Six keys on a sweeping robot's top need one soft mat that presses the switches and keeps dust out. Datum is the centre of the circuit board's top face, on which the mat lies.

The board is 46 × 72 mm. The switches stand 1.5 mm high, at 11.5 mm to each side and at 0 and ±24 mm along. The panel above squeezes the mat to a height of 0.8 mm. Two 5 mm posts pass through it at ±12 mm along the middle line.

Each key comes up through a 15.8 mm opening, which is 19 mm wide up to 3.5 mm above the board. The panel's top face is at 6.5 mm. Gloved fingers press the keys; they must spring back by themselves. 400 a year.

Silicone springs back, stays soft and seals, so one moulding replaces six caps, their springs and a gasket. The base sheet is 1 mm thick and is squeezed by 0.2 mm, which seals round the openings. Two 5.2 mm holes clear the posts.

Each key is 15 mm across, with 0.4 mm of play all round in its opening. It stands 8 mm high, 1.5 mm above the panel, where a glove can find it. A conical skirt about 0.8 mm thick joins it to the sheet. This skirt flexes and returns the key, and fits inside the 19 mm widening. The pressing force is to be tested on first samples.

Under each key a stud of about 4 mm ends 1.8 mm above the board, 0.3 mm clear of the switch, so a resting key presses nothing. All hollows open downward, and the mat leaves a two-part mould.

Grooves 2 mm wide and 0.5 mm deep in the sheet's underside join neighbouring hollows. Without them the air under each key is shut in: pressing the key 0.3 mm to its switch displaces about 58 of the hollow's 450 mm³, which adds nearly 3 N, and if that air leaks out under a long press, suction can keep the key from springing back. Joined, the six hollows share 2700 mm³, so the pressure changes by only 2.2 kPa; on the key's 190 mm² or so that is about 0.4 N, as added force or as suction. The test on first samples must also show that the skirt returns the key against it.

The squeezed sheet leaves the grooves about 0.3 mm high. They run only from hollow to hollow, and stay closed toward the posts' holes and the sheet's edge against dust.

The part in build123d (millimetres):

```python
"""Keymat."""

import math
from build123d import *

SIDES = (-1, 1)


def corner_edges(corners):
    """The lines and arcs round corners (u, v, radius); the radius may be left off."""
    points, marks = [Vector(*corner[:2]) for corner in corners], []
    for k, (corner, p) in enumerate(zip(corners, points)):
        a, b, radius = (points[k - 1] - p).normalized(), (points[(k + 1) % len(points)] - p).normalized(), sum(corner[2:])
        half = math.radians(a.get_angle(b)) / 2
        marks.append((p + a * (radius / math.tan(half)), p + (a + b).normalized() * (radius / math.sin(half) - radius), p + b * (radius / math.tan(half))))
    edges = []
    for mark, after in zip(marks, marks[1:] + marks[:1]):
        if (mark[0] - mark[2]).length > 1e-6:
            edges.append(Edge.make_three_point_arc(*mark))
        if (mark[2] - after[0]).length > 1e-6:
            edges.append(Edge.make_line(mark[2], after[0]))
    return edges


def rounded(corners):
    """A flat outline with rounded corners."""
    face = Face(Wire(corner_edges(corners)))
    return face if face.normal_at().Z > 0 else Face(Wire(corner_edges(corners[::-1])))


BOARD_T = 1.6
KEY_PITCH = (23, 24)
MAT = (46, 72)
KEYS = [(i * KEY_PITCH[0] / 2, j * KEY_PITCH[1]) for j in (-1, 0, 1) for i in SIDES]
MAT_HOLES = [(0, side * KEY_PITCH[1] / 2) for side in SIDES]
AIR_GROOVE = (2, 0.5)  # width and depth, under the sheet


def half_section(*corners):
    return Plane.XZ * rounded(list(corners))


def bare_board(size, holes, d, t=BOARD_T):
    with BuildPart() as board:
        with BuildSketch():
            RectangleRounded(*size, 2)
            with Locations(*holes):
                Circle(d / 2, mode=Mode.SUBTRACT)
        extrude(amount=t)
    return board.part


with BuildPart() as key:
    revolve(half_section((0, 0.5), (9, 0.5), (9, 1), (7.5, 2.8), (7.3, 8, 1.5), (0, 8)), Axis.Z)
with BuildPart() as hollow:
    revolve(half_section((0, 0), (8.8, 0), (6.8, 2.4), (2, 2.4), (1.8, 1.8), (0, 1.8)), Axis.Z)
with BuildPart() as mat:
    add(bare_board(MAT, MAT_HOLES, 5.2, 1))
    with Locations(*KEYS):
        add(key.part)
        add(hollow.part, mode=Mode.SUBTRACT)
    with BuildSketch():  # from hollow to hollow, so that the keys share their air
        with GridLocations(0, KEY_PITCH[1], 1, 3):
            Rectangle(KEY_PITCH[0], AIR_GROOVE[0])
        with GridLocations(KEY_PITCH[0], 0, 2, 1):
            Rectangle(AIR_GROOVE[0], 2 * KEY_PITCH[1])
    extrude(amount=AIR_GROOVE[1], mode=Mode.SUBTRACT)

result = mat.part
```
